The main burner of a natural-draught boiler burns 14.5 kW of natural gas above a horizontal tube. Measure along its axis from the closed end.

- A flat plate is welded on at 0 and a bracket at 200.
- The gas and air mixture comes from a venturi on the same axis, 26.9 outside and 25 inside. It enters at the open end and reaches back to 76.5.
- A steel saddle is welded to the underside at 70.
- The pilot stands at 122, 30 mm to one side of the axis, with its hood about level with the tube's top.
- The flames must point upward and light across from the pilot.
- Port loading should lie between 8 and 16 W/mm², and the flame must not pass back through the ports.
- The tube passes through a 116 x 148 opening for service.
- The metal reaches about 400 °C.
- One per boiler, 3,000 a year.

I begin with the ports. Slots 1 mm wide are narrow enough to quench a natural gas flame. Nine rows of nine, each slot 14 long, give 1,134 mm², and 14,500 / 1,134 is 12.8 W/mm². The rows are 11 degrees apart and spread 44 degrees either side of the top, so the outer ones on one side lean toward the pilot. Between slots there is 4 mm of metal lengthwise, and the flame can run along.

The tube is 40 across with a 0.8 mm wall. Round the venturi that leaves a ring of 590 mm², more than the venturi's 491 mm² outlet, so the mixture can turn back to the front ports without being throttled.

Stainless steel 304 bears the heat and welds well. The slots are laser cut in the flat, where each is wider than the sheet is thick. The blank is then rolled and seam welded along the underside, away from the flames.

The part in CadQuery (millimetres):

```python
"""Burner tube. Along z from the closed end, with its ports toward +y."""

import cadquery as cq

BURNER_D = 40
BURNER_L = 200
BURNER_T = 0.8
SLOT_L, SLOT_W, SLOT_COUNT, SLOT_PITCH, SLOT_ANGLE, SLOT_START = 14, 1, 9, 18, 11, 16

tube = (
    cq.Workplane("XY")
    .circle(BURNER_D / 2)
    .circle(BURNER_D / 2 - BURNER_T)
    .extrude(BURNER_L)
)

slot_row = (
    cq.Workplane("XY", origin=(0, 0, SLOT_START - SLOT_L / 2))
    .polarArray(BURNER_D / 2, 90 - SLOT_ANGLE * (SLOT_COUNT - 1) / 2, SLOT_ANGLE, SLOT_COUNT, fill=False)
    .rect(4, SLOT_W)
    .extrude(SLOT_L)
)

for k in range(SLOT_COUNT):
    tube = tube.cut(slot_row.translate((0, 0, k * SLOT_PITCH)))

result = tube
```
